- A rangefinder's barrel, 22 mm in diameter, sticks 16 mm out of a drone's belly through a 23 mm hole.
- This part closes the gap round the barrel from outside, against spray and dust.
- The belly is flat there, and the part lies against it.
- The lenses are in the barrel's lower end and must stay clear.
- Nearest neighbour: a round hood whose edge is 33 mm from the barrel's axis.
- Load: only the airstream, up to 30 m/s along the belly.
- It is in plain view.
- 100 a year.

The gap to cover is 0.5 mm wide all round, so a plain flat ring does the job. Its bore is 22.3 mm, which slides over the barrel and leaves 0.15 mm for adhesive. At 27 mm outside it covers the belly by 2 mm beyond the hole's edge, enough for a bond even if the hole and the barrel are not quite concentric.

It stands only 2 mm proud of the belly, far from the lenses, and its lower outer edge is chamfered by 0.8 mm, so that only 1.2 mm of its side stands square to the airstream.

I print it in PA12 and paint it. A hundred such small rings fit between larger parts in a powder bed, so they need neither a tool nor a setting of their own.

The model, in build123d:

```python
"""Sensor ring. Bonded round the rangefinder's barrel, it closes the opening in the belly."""

from build123d import *

FIT = 0.3  # play of printed and laser-cut pieces
RANGER_D = 22
RANGER_RING = (27, 2)


def turned(profile):
    """A round piece from its half section: (radius, z) points."""
    with BuildPart() as piece:
        with BuildSketch(Plane.XZ):
            Polygon(*profile, align=None)
        revolve(axis=Axis.Z)
    return piece.part


d, height = RANGER_RING

result = turned([((RANGER_D + FIT) / 2, 0), (d / 2, 0), (d / 2, 0.8 - height), (d / 2 - 0.8, -height), ((RANGER_D + FIT) / 2, -height)])
```
